- Backbone of a caged quadcopter; 5,000 a year. Datum: centre, tail at +x, arms at 45, 135, 225 and 315°.
- Motors on top, 56 mm out: base 15.7 mm, four M2 on a 9 mm circle at 45° to the arm, middle 4.5 mm left open.
- Cage: grips each arm end in a 3 mm gap, with a 2 mm screw at 91.3 mm. Its V faces lie 0.2 mm outside the lines (93.3, ±2.5) to (90.2, ±7.5). Light strip at 94.1 mm.
- Boards: M2 countersunk screws from below, 20 × 20 mm.
- Battery 27 mm wide underneath, held by a 12 mm strap.
- Capacitor, 10 × 16 mm, tied along the tail from x = 21 mm.
- 315° arm, in its own axes: a power plug underneath, tied at (65.5, 9.3), lies at -80°. Three 0.6 mm wires pass between plug and arm, out to 75 mm.
- Loads: 1.8 N a motor, 1 J rim knocks.

The cage's gap sets the thickness at 3 mm. I rout the plate from 7075-T6 sheet, then tumble and anodise it. Carbon laminate would be lighter, but the countersinks and the wire channel would cut its plies.

Knocks size the arms. Two in line, 7.5 mm wide and hinged at the ends, buckle at about 340 N, so 1 J has to be stopped over at least 3 mm. Each arm flares to a 15 mm head whose shoulders meet the V faces. It ends at 93.3 mm, 0.8 mm short of the light strip. The V closes after 0.24 mm along the arm. A plain 2.2 mm hole would leave the cage's 2 mm screw only 0.1 mm, so the screw would take the knock first. The four holes at 91.3 mm are therefore 2.7 mm, which leaves it 0.35 mm; 0.65 mm of metal remains at the arm's tip.

Strap slots of 14.5 × 2.5 mm lie right beside the battery's flanks, and rounded side lobes close them on the outside. The screw heads sink flush over the battery. A 9 mm wide tail carries the capacitor.

On the 315° arm a channel 2.5 mm wide and 0.8 mm deep takes the three wires over the plug. An ear with a 4.5 mm hole gives the plug's tie a 2.5 mm wall to grip.

The part in CadQuery (millimetres):

```python
"""Frame plate."""

import cadquery as cq

ARM_SCREW_R, ARM_HOLE_D = 91.3, 2.7  # 0.35 round the cage's 2 mm screw, so that the V faces close first, after 0.24
PLATE_T = 3
ARM_W, ARM_END_R, ARM_END_W = 7.5, 93.3, 5  # the end stays 0.8 off the ring light
HEAD_W, HEAD_RS = 15, (85, 88, 90.2)  # the arm's head: where it starts to flare, is full, and turns into its shoulders
MOTOR_R = 56  # half the motor diagonal
MOTOR_PAD_D, MOTOR_HOLES, MOTOR_RELIEF_D = 16, 9, 4.5  # the 9 mm M2 circle of 1404 motors
M2_CLEAR, M2_SINK_D = 2.2, 4.5  # ISO 10642
STACK = 20  # the 20 x 20 M2 pattern of flight stacks
DECK = 30
LOBE_Y, LOBE_R = 31, 8  # the side lobes' point before it is rounded, and their radius
TAIL_X, TAIL_W = 35, 9
PLATE_BLEND = 2
SLOT_L, SLOT_W = 14.5, 2.5  # for the strap
CHANNEL_END_R, CHANNEL_DEEP = 75, 0.8  # under the rear left arm, for the ring light's wires to pass the power plug
EAR_HOLE, EAR_WALL = MOTOR_RELIEF_D, 2.5  # the ear that the power plug is tied to
ROTORS = {"rear right": (45, 233), "front right": (135, 188), "front left": (225, 337), "rear left": (315, 10)}  # angle of the arm, of a blade
REAR_LEFT = ROTORS["rear left"][0]  # this arm carries the power plug and the ring light's wires
BATTERY = (63, 27, 19)
STRAP_Y = (BATTERY[1] + SLOT_W) / 2  # of its slots; it bears on their inner walls
XT30_AT, XT30_ANGLE = (68.3, -6.5), -80  # on the rear left arm: the power plug's mouth, and the way it faces
PLUG_TIE = 16


def ear_place():
    """The hole of the plate's ear; one of its walls lies over the power plug's axis."""
    return (
        cq.Location((0, 0, 0), (0, 0, 1), REAR_LEFT)
        * cq.Location((*XT30_AT, 0), (0, 0, 1), XT30_ANGLE)
        * cq.Location((-PLUG_TIE, -(EAR_HOLE + EAR_WALL) / 2, 0))
    )


half_arm = [(0, ARM_W / 2), (HEAD_RS[0], ARM_W / 2), (HEAD_RS[1], HEAD_W / 2), (HEAD_RS[2], HEAD_W / 2), (ARM_END_R, ARM_END_W / 2)]
arm = (
    cq.Workplane("XY")
    .polyline([(x, -y) for x, y in half_arm] + half_arm[::-1])
    .close()
    .extrude(PLATE_T)
    .union(cq.Workplane("XY").center(MOTOR_R, 0).circle(MOTOR_PAD_D / 2).extrude(PLATE_T))
)
arm_holes = (
    cq.Workplane("XY")
    .moveTo(ARM_SCREW_R, 0)
    .circle(ARM_HOLE_D / 2)
    .moveTo(MOTOR_R, 0)
    .circle(MOTOR_RELIEF_D / 2)
    .center(MOTOR_R, 0)
    .polarArray(MOTOR_HOLES / 2, 45, 360, 4)
    .circle(M2_CLEAR / 2)
    .extrude(PLATE_T)
)
ear_plane = cq.Plane(ear_place())
ear = (
    cq.Workplane(ear_plane)
    .center(-EAR_HOLE / 2 - EAR_WALL, 0)
    .rect(3 * EAR_HOLE, EAR_HOLE + 2 * EAR_WALL, centered=(False, True))
    .extrude(PLATE_T)
)
channel = (
    cq.Workplane("XY")
    .center((MOTOR_R + CHANNEL_END_R) / 2, 0)
    .slot2D(CHANNEL_END_R - MOTOR_R + SLOT_W, SLOT_W)
    .extrude(CHANNEL_DEEP)
    .rotate((0, 0, 0), (0, 0, 1), REAR_LEFT)
)

plate = (
    cq.Workplane("XY")
    .polyline([(0, -LOBE_Y), (DECK / 2, -DECK / 2 + 1), (DECK / 2, DECK / 2 - 1), (0, LOBE_Y), (-DECK / 2, DECK / 2 - 1), (-DECK / 2, -DECK / 2 + 1)])
    .close()
    .extrude(PLATE_T)
    .edges(">Y or <Y")
    .fillet(LOBE_R)
)
for angle, _ in ROTORS.values():
    plate = plate.union(arm.rotate((0, 0, 0), (0, 0, 1), angle))
plate = plate.union(cq.Workplane("XY").box(TAIL_X, TAIL_W, PLATE_T, centered=(False, True, False)))  # carries the capacitor
plate = plate.union(ear)
plate = plate.edges("|Z").filter(lambda e: abs(e.Center().x) > LOBE_R).fillet(PLATE_BLEND)

plate = plate.pushPoints([(0, -STRAP_Y), (0, STRAP_Y)]).slot2D(SLOT_L, SLOT_W).cutThruAll()
plate = plate.cut(channel)
for angle, _ in ROTORS.values():
    plate = plate.cut(arm_holes.rotate((0, 0, 0), (0, 0, 1), angle))
plate = plate.cut(cq.Workplane(ear_plane).circle(EAR_HOLE / 2).extrude(PLATE_T))
plate = (
    plate.faces("<Z")
    .workplane(origin=(0, 0, 0))
    .rarray(STACK, STACK, 2, 2)  # the heads lie flush over the battery
    .cskHole(M2_CLEAR, M2_SINK_D, 90)
)

result = plate
```
